A delivery robot's rocking wheel frame hangs from two legs under its 6 mm base plate, and above each leg a post must carry the leg's load on into a 5 mm upper plate. The plates' facing sides are 128 and 293 mm above the floor. From the post's centre, both plates have M6 clearance holes 14 mm ahead and 14 mm behind, the upper ones countersunk; the leg's long M6 screws come up through the lower ones and reach 12 mm past the plate. In a bump each pivot pushes up with 700 N, 27 mm outboard of the post's centre, and braking adds 110 N fore and aft at 76 mm above the floor. A bracket foot ends 22 mm ahead of the centre, and up to six cable clips with 14 mm square feet need a flat inboard side. Yearly need: 600.

The load arrives off centre, so this post works in bending: 700 N x 27 mm = 18.9 N m across its thin direction. A flat bar suits that, takes two screws in line and offers the flat side for the cable clips. I saw it from 20 x 40 mm 6061-T6 bar, 165 mm long to fit between the plates, and drill and tap it in a jig.

Even if I take both thread diameters out of the width, (40 - 12) x 20² / 6 = 1,867 mm³ remains, and the stress is about 10 MPa. Braking bends it the strong way: 110 N x 52 mm over 5,333 mm³ is about 1 MPa.

The 40 mm width leaves 6 mm beyond each screw's axis and stays 2 mm clear of the bracket foot. Each end has two M6 threads, 14 mm deep, so the leg's screws stop 2 mm short of the thread's end.

The part in CadQuery (millimetres):

```python
"""Pivot post. Stands over a pivot leg, and leads its load up to the chassis plate. z = 0 is its lower end, 128 above the floor."""

import cadquery as cq

LEFT = -1
RIGHT = 1
SIDES = (LEFT, RIGHT)
PITCH = {3: 0.5, 4: 0.7, 5: 0.8, 6: 1.0}  # ISO 261 coarse
POST_THREAD = (6, 14)
WALL = 4
SLOT_Z0 = 302
BASE_Z = 122
BASE_T = 6
BASE_TOP = BASE_Z + BASE_T
PLATE_T = 5
CHASSIS_TOP = SLOT_Z0 - WALL
CHASSIS_Z = CHASSIS_TOP - PLATE_T
POST_L = CHASSIS_Z - BASE_TOP
PIVOT_POST_T = 20
PIVOT_POST_W = 40
PIVOT_POST_SCREW_Y = 14


def tapped(places, thread, depth):
    """Blind threads, drilled three pitches deeper."""
    pitch = PITCH[thread]
    return places.cboreHole(thread - pitch, thread, depth, depth + 3 * pitch)


ends = [(0, s * PIVOT_POST_SCREW_Y) for s in SIDES]
post = cq.Workplane("XY").box(PIVOT_POST_T, PIVOT_POST_W, POST_L, centered=(True, True, False))
post = tapped(post.faces("<Z").workplane().pushPoints(ends), *POST_THREAD)
post = tapped(post.faces(">Z").workplane().pushPoints(ends), *POST_THREAD)

result = post
```
